This piece joins a cylinder's hollow rod to a cardan joint. From the rod's end face, 35 mm across, the rod offers a 28 mm pilot bore 12 mm deep, then 34 mm of M27 × 1.5 thread; two M5 cup-point screws press inward 6 mm below the face, wherever the thread happens to stop. While the rod rests on its lower buffer, its inside is free to 58 mm below the face; the hardest stop sinks it 10 mm into the buffer, which leaves 48 mm below the face. The joint's mounting face must lie 35 mm above it. That joint has a 65 mm flange, a 35 mm spigot 2 mm high, and four M6 × 14 screws on a 52 mm circle through 6 mm of flange. It carries 7 kN along the rod and 11 N m about it, and is tightened with 80 N m by spanner. Six to a machine make 600 a year.

Everything but the flats and the joint's screw holes is round, so I turn it from C45.

A stud 41.5 mm long screws into the rod, with a 27.95 mm pilot above the thread to centre it. The piece pulls up on the rod's end face. In the hardest stop it stays 48 − 41.5 = 6.5 mm clear of what turns inside the rod.

Since the thread stops at any angle, a groove runs right round the pilot, 6 mm below the face, for the set screws. It is 5.5 mm wide and 1.6 mm deep, so burrs stay below the fitting surface. The core left there is 24.75 mm, or 481 mm². Tightening pulls it with about 80 N m / (0.2 × 0.027 m) = 14,800 N; with the rod's 7,000 N on top, that is 21,800 N / 481 mm² = 45 MPa. If the whole 80 N m also twists it, at 27 MPa, the two make √(45² + 3 × 27²) = 65 MPa, and C45 yields at about 300 MPa.

The flange is 65 mm across and 8 mm thick, which uses the full 8 mm of thread that an M6 × 14 screw has left. A 2.5 mm recess takes the joint's spigot. The 35 mm neck has flats 32 mm apart, 13 mm long, and widens to 39 mm under the flange.

The model, in CadQuery:

```python
"""Rod flange. Bears on the rod's end at z = 0, and takes a DIN 65 flange."""

import cadquery as cq

LEG_LENGTH = 545
LEAD_IN = 0.5
YOKE_H = 35
FLANGE_D = 65
FLANGE_PCD = 52
SPIGOT_D = 35
RECESS_DEPTH = 2.5
COVER_T = 10
HOUSING_H = 43
SEAT_H = 37
SEAT_SPIGOT = 7
LOWER_BUFFER = (50, 30, 24)
BUFFER_PLATE = (61, 24, 2)          # outside, inside, thickness
BUFFER_SUNK = 3
NUT_FLANGE_T = 10
PISTON_L = 60
PISTON_PILOT = 10
ROD_D = 35
ROD_L = 273
ROD_FOOT_L = 13
ROD_TOP_THREAD = 27
ROD_PILOT_D = 28
ROD_PILOT_L = 12
RELIEF_W, RELIEF_DEPTH = 3, 1.1
ROD_FLANGE_T, ROD_STUD_L = 8, 30
FLATS, FLAT_L = 32, 13              # for a spanner, on the rod's end and on the flange's neck
PILOT_GROOVE = (1.6, 5.5)
COVER_Z = YOKE_H
HOUSING_Z = COVER_Z + COVER_T
SEAT_Z = HOUSING_Z + HOUSING_H
BARREL_Z = SEAT_Z + SEAT_H
BUFFER_Z = BARREL_Z + SEAT_SPIGOT - BUFFER_SUNK
NUT_Z = BUFFER_Z + LOWER_BUFFER[2] + BUFFER_PLATE[2]
PISTON_Z = NUT_Z + NUT_FLANGE_T
ROD_Z = PISTON_Z + PISTON_L - PISTON_PILOT - ROD_FOOT_L
ROD_FLANGE_H = LEG_LENGTH - YOKE_H - ROD_Z - ROD_L


def lathe_piece(points):
    """A turned piece, from its half section's (diameter, height) points."""
    return (
        cq.Workplane("XZ")
        .polyline([(d / 2, z) for d, z in points])
        .close()
        .revolve(360, (0, 0, 0), (0, 1, 0))
    )


def ring(outside, inside, height, z=0):
    return lathe_piece([(inside, z), (outside, z), (outside, z + height), (inside, z + height)])


def set_groove(d, z, depth, width):
    """A groove in a pilot for the set screws' points."""
    return ring(d + 1, d - 2 * depth, width, z - width / 2)


def threaded_end(d, length):
    """A fine thread from its tip at 0 to its shoulder, with chamfer and relief."""
    neck = d - 2 * RELIEF_DEPTH
    return [(d - 2, 0), (d, 1), (d, length - RELIEF_W), (neck, length - RELIEF_W), (neck, length)]


ROD_SET_Z = ROD_L - ROD_PILOT_L / 2
STUD_L, PILOT_SKIN = ROD_STUD_L + ROD_PILOT_L - 0.5, ROD_PILOT_D - 0.05
ROD_FLANGE_OUTSIDE = [*[(d, z - STUD_L) for d, z in threaded_end(ROD_TOP_THREAD, ROD_STUD_L)], (PILOT_SKIN, ROD_STUD_L - STUD_L), (PILOT_SKIN, 0),
                      (ROD_D - 1, 0), (ROD_D, LEAD_IN), (ROD_D, ROD_FLANGE_H - ROD_FLANGE_T - 2), (ROD_D + 4, ROD_FLANGE_H - ROD_FLANGE_T),
                      (FLANGE_D - 1, ROD_FLANGE_H - ROD_FLANGE_T), (FLANGE_D, ROD_FLANGE_H - ROD_FLANGE_T + LEAD_IN), (FLANGE_D, ROD_FLANGE_H - LEAD_IN), (FLANGE_D - 1, ROD_FLANGE_H)]
# The spigot's recess, with a chamfered mouth
RECESS = [(SPIGOT_D + 2 * LEAD_IN, ROD_FLANGE_H), (SPIGOT_D, ROD_FLANGE_H - LEAD_IN),
          (SPIGOT_D, ROD_FLANGE_H - RECESS_DEPTH), (0, ROD_FLANGE_H - RECESS_DEPTH)]

# Two flats, from z = 0 up
spanner_flats = (
    cq.Workplane("XY")
    .rarray(1, FLATS + ROD_D, 1, 2)
    .rect(ROD_D, ROD_D)
    .extrude(FLAT_L)
)

flange_holes = (
    cq.Workplane("XY", origin=(0, 0, ROD_FLANGE_H))
    .polarArray(FLANGE_PCD / 2, 45, 360, 4)
    .circle(6 / 2)
    .extrude(-ROD_FLANGE_T)
)

flange = (
    lathe_piece([(0, -STUD_L), *ROD_FLANGE_OUTSIDE, *RECESS])
    .cut(spanner_flats)
    .cut(set_groove(PILOT_SKIN, ROD_SET_Z - ROD_L, *PILOT_GROOVE))
    .cut(flange_holes)
)

result = flange
```
